A NEMA 17 stepper motor, 42 mm square and 38 mm long, drives a seeder shaft and has to hang under a frame rail. The rail is 20 mm slotted profile, slot 6. The motor's axis lies 27 mm below the rail's underside and at right angles to it, and the motor's front face is 30 mm inboard of the rail's centre line. The motor has a 22 mm pilot and four M3 holes on a 31 mm square. It weighs 280 g and gives 0.4 N·m. The rail must be reachable with a hex key while the motor is in place. One is needed a year.

The motor's top is only 6 mm below the rail, and a 3 mm foot takes half of that. A screw head can't be reached there. So the foot runs on past the motor's side, and both M5 screws sit at 26.5 and 37 mm from the axis, where a key gets at them from below. The motor's torque puts 0.4 N·m/10.5 mm = 38 N on them, which is little.

The bracket is an angle of 3 mm 5052-H32, 67 mm wide, laser-cut and bent once. A 22.3 mm hole takes the pilot and centres the motor. The wall is 49 mm high and ends 6.5 mm below the centres of the lower motor screws.

The upper two screw holes begin less than 4 mm from the bend, where cut holes could be drawn out of place. I therefore drill the motor's screw holes after bending.

The model, in build123d:

```python
"""Stepper bracket, drawn upside down: z = 0 is the rail's underside and z runs down from it; the motor's axis is at x = 0."""

from build123d import *

BAR = 20
SHEET, BEND_R = 3, 3
CLEAR = {2.5: 2.9, 3: 3.4, 4: 4.5, 5: 5.5, 6: 6.6}
WIDTH = 500
FOOT_Z, LEG, POST = 10, 205, 155
MID_Z = FOOT_Z + LEG + BAR
TOP_Z = MID_Z + POST + BAR
SIDE_Y = (WIDTH - BAR) / 2
SEED_Z = 363
STEPPER_Y = 210
STEPPER_HOLES = 31
BOTH = (-1, 1)


def angle(xs, foot, height, foot_holes, wall_holes, radius=BEND_R):
    """Sheet bent square along x: the foot runs to +y on z = 0, the wall rises at y = 0."""
    with BuildPart() as sheet:
        with BuildSketch(Plane.YZ.offset(xs[0])) as side:
            Polygon((0, 0), (foot, 0), (foot, SHEET), (SHEET, SHEET), (SHEET, height), (0, height), align=None)
            fillet(side.vertices().sort_by_distance((SHEET, SHEET))[0], radius)
            fillet(side.vertices().sort_by_distance((0, 0))[0], radius + SHEET)
        extrude(amount=xs[1] - xs[0])
        for face, holes in ((Plane.XY, foot_holes), (Plane.XZ, wall_holes)):
            for u, v, d in holes:
                with Locations(face), Locations((u, v)):
                    Cylinder(d / 2, 2 * SHEET, mode=Mode.SUBTRACT)
    return sheet.part


def corners(size):
    return [(s * size[0] / 2, t * size[1] / 2) for s in BOTH for t in BOTH]


SEED_DROP = TOP_Z - BAR - SEED_Z
STEPPER_SCREWS = (26.5, 37)

foot = [(x, SIDE_Y - STEPPER_Y + SHEET, CLEAR[5]) for x in STEPPER_SCREWS]
face = [(0, SEED_DROP, 22.3), *[(x, y + SEED_DROP, CLEAR[3]) for x, y in corners((STEPPER_HOLES, STEPPER_HOLES))]]  # NEMA 17

result = angle((-23, 44), 42, SEED_DROP + 22, foot, face)
```
